The rear of a welding robot's elbow is open, and a 400 W motor and a wire drive stand in it on a steel plate. Design the cover. From the elbow's joint axis, the opening's rim lies 212 mm ahead at the top and rakes back to 110 mm at its lower edge, 128 mm up; it is about 170 mm wide and reaches 304 mm up. The steel plate lies 204 mm ahead and offers two M4 threads, 229 mm up and 64 mm to each side. The wire drive reaches back to 74 mm and the motor to 86. Three lines of 9, 14 and 16 mm enter from behind, one above another, and must be gripped. The motor's heat has to get out and spatter has to stay out. Need: 60 a year.

The cover carries only itself and the lines, but it has to continue the elbow's curved shape, and it needs deep screw tubes inside. Sintered PA12 gives all that without a mould; the wall is 3 mm, and it is painted.

It reaches back to 50 mm, which leaves 21 mm behind the wire drive. Its rim follows the raked opening with a 0.8 mm seam.

The two screws sit at the bottom of tubes with a 10 mm bore, on 5 mm floors right against the steel plate. Short M4 screws then do, and tightening them doesn't squeeze the shell. A web ties each tube to the side wall.

At the back, an oval port of 70 x 34 mm with a 10 mm deep collar takes a slit rubber grommet that grips the three lines. Four slots of 46 x 5 mm on the left side let the heat out. Left open, they would also let in drops of spatter up to 5 mm wide, so a piece of stainless steel mesh with 0.5 mm openings, 60 x 42 mm, covers all four from inside. It is bent to the curve of the wall and glued with epoxy on a border about 5 mm wide. That is done after painting, so that the paint doesn't clog it, and the border is masked to keep the PA12 bare for the glue. The motor gives most of its heat to the steel plate through its flange, so it can spare the air that the mesh holds back.

The part in CadQuery (millimetres):

```python
"""Elbow cap. The origin lies on the elbow's joint axis, in the middle of the opening's width; x points ahead, y up and z to the right."""

import math
import cadquery as cq

CLEARANCE = {4: 4.5}  # ISO 273, medium

ELBOW_UP = 215
BARREL_ROWS = [(50, 120, 284, -64, 64, 3, 0), (92, 116, 300, -80, 80, 3.2, 0), (150, 114, 304, -84, 84, 3.2, 0), (212, 114, 303, -85, 85, 3.2, 0),
               (262, 120, 299, -83, 83, 2.9, 0), (305, 137, 291, -76, 76, 2.2, 0)]
CAP_SEAM, CAP_FLOOR, CAP_WALL, CAP_EDGE, SEAM = 212, 128, 3, 22, 0.8
CAP_LAND = 1.5  # the inside of its lower edge is cut back to this height
CAP_RAKE = (110, 200)  # the seam rises from this x to this y, so that two cheeks tie the barrel to the neck
CAP_PORT_Y = 195
CAP_PORT = (70, 34)
CAP_PORT_L = 10
CAP_VENT, CAP_VENT_SLOT = (150, 262), (46, 5)  # on its left side; stainless steel mesh, 60 x 42 with 0.5 openings, is glued over the slots from inside after painting
BULKHEAD_X = 204
CAP_SCREWS, CAP_TAB = [(14, -64), (14, 64)], 5


def section(x, y0, y1, z0, z1, n, mid, slope):
    """The outline across X at x: y0 to y1 wide at height mid, z0 to z1 high. n: 2 an ellipse, 3 full, 6 nearly square. Both halves lean in from mid by slope, the draft."""
    y, half, edges = (y0 + y1) / 2, (y1 - y0) / 2, []
    for high in (z1 - mid, z0 - mid):
        lean = min(slope * abs(high), 0.6 * half)
        turns = [k * math.pi / 400 for k in range(401)]
        rise = [abs(math.sin(t)) ** (2 / n) if 0 < k < 400 else 0 for k, t in enumerate(turns)]
        fine = [cq.Vector(x, y + (half - lean * r) * math.copysign(abs(math.cos(t)) ** (2 / n), math.cos(t)), mid + high * r) for t, r in zip(turns, rise)]
        run = [0.0]
        for a, b in zip(fine, fine[1:]):
            run.append(run[-1] + (b - a).Length)
        points = [fine[0]]
        for k in range(1, 12):
            s = run[-1] * k / 12
            i = sum(r <= s for r in run) - 1
            points.append(fine[i] + (fine[i + 1] - fine[i]) * ((s - run[i]) / (run[i + 1] - run[i])))
        points.append(fine[-1])
        ways = [cq.Vector(0, -lean, way * high).normalized() * (run[-1] / 12) for way in (1, -1)]
        edges.append(cq.Edge.makeSpline(points, tangents=ways, parameters=list(range(13)), scale=False))
    return cq.Wire.assembleEdges(edges)


def rounded(s, depth):
    """Rows that close the end s over depth: flat, with an edge of that radius."""
    x, y0, y1, z0, z1, n, mid = s
    out = []
    for f in (0.12, 0.2, 0.3, 0.4, 0.5, 0.6, 0.7, 0.8, 0.87, 0.93, 0.97, 0.99, 1):
        edge = depth * (1 - f)
        out.append((x + depth * (1 - math.sqrt(1 - f * f)), y0 + edge, y1 - edge, z0 + edge, z1 - edge, n, mid))
    return out


def even(rows):
    """Rows at even steps, on curves that pass through the given ones and never overshoot them: a loft through uneven sections bulges."""
    steps = [math.hypot(b[0] - a[0], max(abs(v - u) for u, v in zip(a[1:5], b[1:5]))) for a, b in zip(rows, rows[1:])]
    rates = [[(v - u) / h for u, v in zip(a, b)] for a, b, h in zip(rows, rows[1:], steps)]
    slopes = [rates[0], *([2 * p * q / (p + q) if p * q > 0 else 0 for p, q in zip(a, b)] for a, b in zip(rates, rates[1:])), rates[-1]]
    out, count = [], min(max(round(sum(steps) / 15), 20), 40)
    for i in range(count):
        s, k = i * sum(steps) / (count - 1), 0
        while k < len(steps) - 1 and s > steps[k]:
            s, k = s - steps[k], k + 1
        t, h = s / steps[k], steps[k]
        out.append([(1 + 2 * t) * (1 - t) ** 2 * a + t * (1 - t) ** 2 * h * p + t * t * (3 - 2 * t) * b + t * t * (t - 1) * h * q
                    for a, b, p, q in zip(rows[k], rows[k + 1], slopes[k], slopes[k + 1])])
    return out


def laid(rows, wall, edge, past):
    if wall:
        def slope(k, i):
            a, b = rows[max(k - 1, 0)], rows[min(k + 1, len(rows) - 1)]
            return (b[i] - a[i]) / (b[0] - a[0])

        inner = [(r[0], *(r[i] + wall * math.hypot(1, slope(k, i)) * (1 if i % 2 else -1) for i in range(1, 5)), *r[5:]) for k, r in enumerate(rows)]
        first, last = inner[0], inner[-1]
        rows = [(first[0] + wall, *first[1:]), *inner[1:-1], (last[0] + past, *last[1:])]
    return even(rounded(rows[0], max(edge - wall, 1)) + rows[1:])


def body(rows, edge, wall=0.0, past=1.0, draft=1.5):
    """A smooth solid along X through rows (x, y0, y1, z0, z1, n, mid). Its first end is closed flat with an edge of that radius; the other is cut square.
    With wall: the room inside, which runs past the open end."""
    rows = laid(rows, wall, edge, past)
    near = [(rows[max(k - 1, 0)], rows[min(k + 1, len(rows) - 1)]) for k in range(len(rows))]
    steep = [min(math.hypot(1, max(abs(b[1] - a[1]), abs(b[2] - a[2])) / (b[0] - a[0])), 4) for a, b in near]
    return cq.Workplane(obj=cq.Solid.makeLoft([section(*r, math.tan(math.radians(draft)) * s) for r, s in zip(rows, steep)]))


def cap_seat(out, back=-50, top=400):
    """What the cap takes of the barrel, seen from the side and grown by out."""
    x, y = CAP_RAKE
    return [(back, CAP_FLOOR - out), (x + out / 2, CAP_FLOOR - out), (CAP_SEAM - SEAM + out, y - out / 2), (CAP_SEAM - SEAM + out, top), (back, top)]


rows = BARREL_ROWS[:4]
back_x = rows[0][0]

room = body(rows, CAP_EDGE, CAP_WALL)
room = room.cut(
    cq.Workplane("YZ", origin=(40, ELBOW_UP, 0))
    .pushPoints(CAP_SCREWS)
    .circle((10 + 2 * 2.5) / 2)
    .extrude(BULKHEAD_X - 40)
)
for y, z in CAP_SCREWS:  # a web ties each screw's tube to the wall
    room = room.cut(
        cq.Workplane("YZ", origin=(40, ELBOW_UP + y, 1.25 * z))
        .rect(4, abs(z) / 2)
        .extrude(BULKHEAD_X - 1 - 40)
    )
room = room.cut(
    cq.Workplane("YZ", origin=(back_x, CAP_PORT_Y, 0))
    .slot2D(CAP_PORT[0] + 2 * CAP_WALL, CAP_PORT[1] + 2 * CAP_WALL)
    .extrude(CAP_PORT_L)
)

part = body(rows, CAP_EDGE).cut(room)

# the inside of the lower edge
above = room.intersect(
    cq.Workplane("XZ", origin=(0, CAP_FLOOR + CAP_LAND, 0)).rect(1000, 1000).extrude(-300)
)
land = cq.Solid.extrudeLinear(above.faces("<Y").val(), cq.Vector(0, -2 * CAP_LAND, 0))
part = part.cut(cq.Workplane(obj=land))

part = part.intersect(cq.Workplane("XY").polyline(cap_seat(0)).close().extrude(100, both=True))

# port
part = part.cut(
    cq.Workplane("YZ", origin=(back_x - 1, CAP_PORT_Y, 0))
    .slot2D(*CAP_PORT)
    .extrude(CAP_PORT_L + 2)
)

# vent
part = part.cut(
    cq.Workplane("XY", origin=(*CAP_VENT, -100))
    .rarray(1, 8, 1, 4)
    .slot2D(*CAP_VENT_SLOT)
    .extrude(50)
)

# screw holes, from behind
screw_plane = cq.Plane(origin=(40, ELBOW_UP, 0), xDir=(0, 1, 0), normal=(-1, 0, 0))
part = (
    part.copyWorkplane(cq.Workplane(screw_plane))
    .pushPoints(CAP_SCREWS)
    .cboreHole(CLEARANCE[4], 10, BULKHEAD_X - 40 - CAP_TAB, depth=BULKHEAD_X - 40)
)

result = part
```
